- First gear of a robot forearm's roll drive, on the motor's shaft.
- Positions are measured from the motor's mounting face along the shaft.
- Shaft: 8 mm, 25 long, with a 2 × 2 × 8 key centred at 20 and a flat from 7 to 25, a quarter turn anticlockwise from the key, seen from the shaft's end.
- Mating gear: 51 teeth, module 1, 20°, axis 42.5 mm away, face from 18.5 to 29.
- Room: a 40 mm bore from 5 to 28.5, open toward the mating gear.
- Motor side peak torque 0.67 N m, up to 6,000 rpm, both directions, in grease.
- The motor is removed with this gear on it.
- One per robot, 1,000 a year.

The centre distance settles the teeth: 2 × 42.5 − 51 = 34, which gives a ratio of 1.5. The outside diameter is then 36 mm, 2 mm clear of the bore all round, so the gear leaves with the motor.

The toothed face is 9 mm wide, from 18 to 27. The tooth force is only 0.67/0.017 = 39 N; at 6,000 rpm wear matters more than strength, so the teeth of this 16MnCr5 gear are case-hardened. It is turned first, then hobbed.

A hub 18 mm across reaches back toward the motor and gives room for an M4 set screw at 12.5, clear of the teeth. The key carries the torque, at about 35 MPa on its side. The screw presses on the shaft's flat and only keeps the gear from sliding. The keyway is broached and the 8 mm bore ground, so that the teeth run true.

The part in CadQuery (millimetres):

```python
"""Roll pinion. Its axis is z, which runs toward the motor; the motor's mounting face is at z = -42, so a place p along the shaft is at z = -42 - p."""

import math
import cadquery as cq

KEY = 2
KEYWAY = 1
MODULE, BACKLASH = 1, 0.06
ROLL_PINION_TEETH = 34
FLAT_SHAFT = 8
ROLL_PINION_FACE = (-69, -60)
ROLL_PINION_OUTSIDE = [(35, ROLL_PINION_FACE[0]), (36, -68.5), (36, -60.5), (35, ROLL_PINION_FACE[1]), (18, ROLL_PINION_FACE[1]), (18, -50.5), (17, -50)]
ROLL_PINION_INSIDE = [(FLAT_SHAFT, ROLL_PINION_FACE[0]), (FLAT_SHAFT, -50.5), (9, -50)]
SET_SCREW, SET_SCREW_Z = 4, -54.5


def gear_flank(teeth):
    """Points (radius, half angle of the tooth) up a 20 degree involute flank."""
    pitch, pressure = MODULE * teeth / 2, math.radians(20)
    base, root, tip = pitch * math.cos(pressure), pitch - 1.25 * MODULE, pitch + MODULE
    half = (math.pi / 2 - BACKLASH / MODULE) / teeth + math.tan(pressure) - pressure
    radii = [root + (tip - root) * k / 4 for k in range(5)]
    return [(r, half - math.tan(math.acos(min(base / r, 1))) + math.acos(min(base / r, 1))) for r in radii]


def gear_gaps(teeth, start, end):
    """The gaps of a spur gear; a tooth stands on +x."""
    flank = [(r, math.pi / teeth - half) for r, half in gear_flank(teeth)]
    left, right = [[(r * math.cos(a), hand * r * math.sin(a)) for r, a in flank] for hand in (1, -1)]
    gap = (
        cq.Workplane("XY", origin=(0, 0, start))
        .spline(left)
        .lineTo(flank[-1][0] + 1, 0)
        .lineTo(*right[-1])
        .spline(right[::-1])
        .close()
        .extrude(end - start)
        .val()
    )
    return cq.Workplane("XY").polarArray(0, 180 / teeth, 360, teeth).eachpoint(lambda loc: gap.moved(loc))


profile = [(d / 2, z) for d, z in ROLL_PINION_OUTSIDE + ROLL_PINION_INSIDE[::-1]]
pinion = cq.Workplane("XZ").polyline(profile).close().revolve(360, (0, 0), (0, 1))

# set screw, through the hub's wall on the -y side
set_screw = cq.Workplane("XZ", origin=(0, 0, SET_SCREW_Z)).circle(SET_SCREW / 2).extrude(10)

# keyway, toward +x
keyway = cq.Workplane("XY", origin=(0, 0, ROLL_PINION_FACE[0])).box(
    FLAT_SHAFT / 2 + KEYWAY,
    KEY,
    ROLL_PINION_INSIDE[-1][1] - ROLL_PINION_FACE[0],
    centered=(False, True, False),
)

result = pinion.cut(set_screw).cut(keyway).cut(gear_gaps(ROLL_PINION_TEETH, *ROLL_PINION_FACE))
```
